On each of a drone's six arms, two collars round the 32 mm aluminium tube carry the speed controller above and the landing leg's bracket below. From the tube's axis: the controller's lug rests 22 mm up on one M3 screw; two bracket plates, 31 mm apart inside, are held by M3 screws 24 and 31 mm down; a cover, 36 mm wide inside, takes M3 screws 14.5 mm down. A servo lead passes lengthwise 31 mm below the axis. A 4 mm dowel crosses tube and collar level with the axis. The collar must slide along the tube to its place. A hard landing pushes the more heavily loaded collar up with 1.0 kN. That makes 720 a year.

Everything meets in one flat outline, so the collar is milled from 6 mm thick 6061, outline and bore in one set-up. All threads and the dowel hole enter through its edges and are made in a jig. Six millimetres leaves 1.5 mm of metal on each side of an M3 thread.

The bore is 32.3 mm, which lets the collar slide and leaves 0.15 mm all round for glue; a 0.5 mm chamfer leads it on. The ring round the tube is 36 mm across, so its flanks meet the cover. Below, it narrows to a 31 mm tongue between the bracket plates. A 9 mm notch, open at the bottom, lets the lead through and still leaves 11 mm on each side for the blind threads. The landing's 1.0 kN presses the ring on the tube with about 5 MPa, so the glue is not pulled apart.

The model, in CadQuery:

```python
"""Saddle. A ring on the tube, with a seat for the speed controller above, and a tongue between the bracket plates below.
The origin lies on the tube's axis. y points up, also for the screw heights named Z; z runs along the tube, from the collar's plain face to its chamfered one."""

from math import cos, radians, sin
import cadquery as cq

NX = (-1, 0, 0)
NY = (0, -1, 0)
SIDES = (1, -1)
PITCH = {3: 0.5, 4: 0.7, 5: 0.8, 6: 1.0, 6.35: 1.27, 8: 0.75}
LEAD_IN = 0.3
RUN_OUT = 3  # pitches of drilled hole under a blind thread
DOWEL_PRESS = 0.02
TUBE_D = 32
SOCKET_D = 36
SOCKET_BORE = 32.3
DOWEL_D = 4
SADDLE_T = 6
SADDLE_W = 31
SADDLE_SCREW_Z = (-24, -31)
SADDLE_TOP, SADDLE_SEAT, SADDLE_SHOULDER, SADDLE_LOW, SADDLE_NOTCH = 22, 16, -19, -35, 9
COVER_SCREW_Z = -14.5


def polar(radius, angle):
    return radius * cos(radians(angle)), radius * sin(radians(angle))


# at, along, d, depth, kind
SADDLE_HOLES = [*[((s * SADDLE_W / 2, z, SADDLE_T / 2), (-s, 0, 0), 3, 7, "blind") for s in SIDES for z in SADDLE_SCREW_Z],
                *[((s * SOCKET_D / 2, COVER_SCREW_Z, SADDLE_T / 2), (-s, 0, 0), 3, 5.5, "blind") for s in SIDES],
                ((0, SADDLE_TOP, SADDLE_T / 2), NY, 3, SADDLE_TOP - TUBE_D / 2 + 0.5, "tap"),
                ((SOCKET_D / 2, 0, SADDLE_T / 2), NX, DOWEL_D - DOWEL_PRESS, SOCKET_D, "ream")]


def drill(at, along, d, depth, kind):
    """The tool for one bore; its profile lies in the saddle's middle plane, with local y along the bore."""
    r = d / 2
    wall = [(r + LEAD_IN, 0), (r, LEAD_IN), (r, depth)] if kind == "ream" else [(r, 0), (r, depth)]
    tip = depth
    if kind == "blind":
        core, floor = r - PITCH[d] / 2, depth + RUN_OUT * PITCH[d]
        wall, tip = wall + [(core, depth), (core, floor)], floor + 0.6 * core
    plane = cq.Plane(origin=at, xDir=(along[1], -along[0], 0), normal=(0, 0, 1))
    return cq.Workplane(plane).polyline([(0, 0), *wall, (0, tip)]).close().revolve(360, (0, 0, 0), (0, 1, 0))


SOCKET_LEAD = 0.5

r, half = SOCKET_D / 2, SADDLE_W / 2
(mid_x, mid_y), (end_x, end_y) = polar(r, 22.5), polar(r, 45)
saddle = (
    cq.Workplane("XY")
    .moveTo(half, SADDLE_LOW)
    .lineTo(half, SADDLE_SHOULDER)
    .lineTo(r, SADDLE_SHOULDER + 2)
    .lineTo(r, 0)
    .threePointArc((mid_x, mid_y), (end_x, end_y))
    .lineTo(SADDLE_SEAT / 2, SADDLE_TOP)
    .lineTo(-SADDLE_SEAT / 2, SADDLE_TOP)
    .lineTo(-end_x, end_y)
    .threePointArc((-mid_x, mid_y), (-r, 0))
    .lineTo(-r, SADDLE_SHOULDER + 2)
    .lineTo(-half, SADDLE_SHOULDER)
    .lineTo(-half, SADDLE_LOW)
    .close()
    .moveTo(0, 0)
    .circle(SOCKET_BORE / 2)
    .extrude(SADDLE_T)
    .faces(">Z")
    .edges(cq.selectors.RadiusNthSelector(0))
    .chamfer(SOCKET_LEAD)
)

# the servo's lead passes here
notch = (
    cq.Workplane("XY", origin=(0, SADDLE_LOW, 0))
    .slot2D(2 * (SADDLE_SCREW_Z[0] - SADDLE_LOW) + SADDLE_NOTCH, SADDLE_NOTCH, 90)
    .extrude(SADDLE_T)
)
saddle = saddle.cut(notch)

for bore in SADDLE_HOLES:
    saddle = saddle.cut(drill(*bore))

result = saddle
```
